The hub joins a PTFE wafer chuck to a hollow spindle and is pulled off by hand for cleaning. Datum: the hub's lower end on the axis, z 0, mm.

Spindle: ground taper 1:10, 10.7 across at z 0 and 8.5 at z 22, with vacuum to -93 kPa coming out of its top. A drive pin, 2 across and 16 long, crosses it at z 7.5. An O-ring 9 x 1.5 seals the taper at z 15.5.

Chuck: its underside rests at z 23. It has a ring groove 3.3 deep, with flanks of 38.06 and 43.94, to centre on, and an O-ring 30 x 2 that needs a flat face. Six M3 shoulder screws come down on radius 11, the first at 30° from the pin, with 4 of thread.

Peak torque is 0.3 N m at up to 10,000 rpm. The user can't see the pin, so the hub must find it from any angle. Resist and isopropanol reach it. Quantity: 300 yearly.

Finding an unseen pin decides the lower end. The 14 mm nose is cut away by 45° ramps until only two thin horns remain, so wherever the pin meets it, it slides into the notch. The notch is 2.5 mm wide and 9.5 deep. The pin has 0.25 mm a side and 1 mm above it, so the taper does the centring and the pin only drives. At about 6 mm radius, 0.3 N m puts 25 N on each end of the pin.

I turn the hub from 303 stainless, which cuts well and stands the liquids, and passivate it. The O-ring's groove is 11.7 mm across, which squeezes the cord 15%.

The flange is 44 mm across and 8 thick. A rim 3 mm high, 38 inside and 44 outside, enters the chuck's groove and grips both flanks, so the PTFE can neither grow nor shrink off centre. The M3 holes are blind and end 1 mm inside the flange, so no vacuum leaks through them.

The model, in OpenSCAD:

```openscad
// Chuck hub. Pushed onto the spindle's taper by hand. Its nose is all ramps, which turn the drive pin into the notch from any angle.

$fn = 192;
eps = 0.01;

PITCH = 0.5;  // M3, ISO 261 coarse
DRILL_POINT = 140;
EDGE = 0.5;  // edge break and lead-in
SEAL_LEAD = 1.5;  // length of the lead-in that a seal or O-ring passes
NECK_TOP_Z = 192.5;
SPINDLE_TOP_Z = 221;
SLINGER_Z = NECK_TOP_Z + 1;
SLINGER_H = 4;
// the chuck's seat, which holds by itself
TAPER = 1 / 10;
TAPER_TOP_D = 8.5;
TAPER_Z = SLINGER_Z + SLINGER_H + SEAL_LEAD;
HUB_Z = TAPER_Z;
HUB_D = 44;
HUB_NOSE_D = 14;
HUB_ROOT_R = 3;
HUB_SEAT_H = 23;
HUB_FLANGE_T = 8;
REGISTER_D = 38;
REGISTER_H = 3;
// the pin stays clear of both flanks while the taper seats
NOTCH_W = 2.5;
NOTCH_DEPTH = 9.5;
RAMP_H = 6.5;
HORN_W = 0.2;
HUB_RING_Z = 214.5;
HUB_GROOVE_D = 11.7;
HUB_GROOVE_W = 2;
CHUCK_Z = HUB_Z + HUB_SEAT_H;
CHUCK_SCREW_R = 11;
CHUCK_THREAD_L = 5;
CHUCK_THREAD_MOUTH = 3.2;
GROOVE_SPOKES = 6;
SPOKE_ANGLE = 30;

function taper_d(z) = TAPER_TOP_D + TAPER * (SPINDLE_TOP_Z - z);

// A blind hole that ends in the drill's point, down from z = 0.
module drilled_hole(diameter, depth) {
    point = diameter / 2 / tan(DRILL_POINT / 2);
    rotate_extrude()
        polygon([[0, -depth - point], [diameter / 2, -depth], [diameter / 2, eps], [0, eps]]);
}

// A blind thread, drilled three pitches deeper.
module tapped_hole(size, depth, mouth) {
    drilled_hole(size - PITCH, depth + 3 * PITCH);
    translate([0, 0, -depth])
        cylinder(h = depth + eps, d = size);
    translate([0, 0, -mouth / 2])
        cylinder(h = mouth / 2 + eps, r1 = 0, r2 = mouth / 2 + eps);
}

// The chuck's hub as it is turned.
module hub_blank() {
    under = HUB_SEAT_H - HUB_FLANGE_T;
    top = HUB_SEAT_H + REGISTER_H;
    difference() {
        rotate_extrude()
            polygon(concat(
                [[taper_d(HUB_Z) / 2, 0], [HUB_NOSE_D / 2, 0]],
                [for (a = [180:-5:90])
                    [HUB_NOSE_D / 2 + HUB_ROOT_R * (1 + cos(a)), under - HUB_ROOT_R * (1 - sin(a))]],
                [
                    [HUB_D / 2 - EDGE, under], [HUB_D / 2, under + EDGE],
                    [HUB_D / 2, top - EDGE], [HUB_D / 2 - EDGE, top],
                    [REGISTER_D / 2 + EDGE, top], [REGISTER_D / 2, top - EDGE],
                    [REGISTER_D / 2, HUB_SEAT_H], [taper_d(CHUCK_Z) / 2, HUB_SEAT_H]
                ]
            ));
        translate([0, 0, HUB_RING_Z - HUB_Z])
            cylinder(h = HUB_GROOVE_W, d = HUB_GROOVE_D, center = true);
    }
}

reach = HUB_NOSE_D / 2 + EDGE;

difference() {
    hub_blank();

    // the vee toward the notch
    rotate([90, 0, 90])
        linear_extrude(2 * reach, center = true)
            polygon([[-RAMP_H, -eps], [RAMP_H, -eps], [RAMP_H, 0], [0, RAMP_H], [-RAMP_H, 0]]);

    // the gables, which leave each horn an edge
    for (side = [0, 1])
        mirror([side, 0, 0])
            rotate([90, 0, 0])
                linear_extrude(2 * reach, center = true)
                    polygon([[HORN_W / 2, -eps], [reach, -eps], [reach, reach - HORN_W / 2], [HORN_W / 2, 0]]);

    translate([-reach, -NOTCH_W / 2, -eps])
        cube([2 * reach, NOTCH_W, NOTCH_DEPTH + eps]);

    for (k = [0:GROOVE_SPOKES - 1])
        rotate([0, 0, SPOKE_ANGLE + k * 360 / GROOVE_SPOKES])
            translate([CHUCK_SCREW_R, 0, HUB_SEAT_H])
                tapped_hole(3, CHUCK_THREAD_L, CHUCK_THREAD_MOUTH);
}
```
